Inside a robot's column, a 107 kg counterweight slides on two upright bars, each 25 mm wide and 20 mm thick, fixed against a steel side plate. This part closes one end of a bar, so that the sliding shoe cannot leave it, and carries two stop buffers of 30 mm diameter with M8 studs 14 mm long. Measured from the side plate's inner face and the bar's middle, the buffers stand 37 mm out, and must land outside the 70 mm wide shoe but within the weight's 192 mm. Each takes about 2.5 kN if the weight overruns. A motor's end cap begins 75 mm from the plate. Each robot has four such places, so 400 are needed a year.

This is a short shelf welded to the side plate, so I saw it from S235 flat bar and tap two holes.

It is 160 mm long. The buffers stand 120 mm apart, 60 mm each side of the bar: their inner edges clear the shoe by 10 mm, and their outer edges land 21 mm inside the weight's end.

It reaches 50 mm out from the plate. That covers the 20 mm bar and carries the thread at 37 mm with 9 mm of steel beyond it, while staying 25 mm clear of the motor's cap. The buffers overhang the edge by 2 mm, which does no harm.

The thickness of 15 mm takes the whole 14 mm stud. Two buffers at 2.5 kN bend the root with 2 x 2,500 x 37 = 185,000 N mm. Over 160 x 15² / 6 = 6,000 mm³ that is 31 N/mm².

CAD program (FreeCAD, mm):

```python
"""Weight ledge. Ends a guide bar, and carries two of the counterweight's buffers, which stand on y = 0."""

import FreeCAD as App
import Part
from FreeCAD import Vector

WEIGHT_BUFFER_THREAD = 8
COLUMN_W = 250
SIDE_Y = COLUMN_W / 2
SIDE_T = 6
LEDGE_L, LEDGE_W, LEDGE_T, LEDGE_Y, LEDGE_HOLES = 160, 50, 15, 82, 120
SIDES = (-1, 1)


def pair(dx, z=0):
    return [Vector(a * dx / 2, 0, z) for a in SIDES]


def hole(d, depth, at):
    return Part.makeCylinder(d / 2, depth, at, Vector(0, 0, -1))


ledge = Part.makeBox(LEDGE_L, LEDGE_W, LEDGE_T,
                     Vector(-LEDGE_L / 2, SIDE_Y - SIDE_T - LEDGE_Y - LEDGE_W, -LEDGE_T))
for at in pair(LEDGE_HOLES):
    ledge = ledge.cut(hole(WEIGHT_BUFFER_THREAD, LEDGE_T, at))

result = ledge
Part.show(result)
```
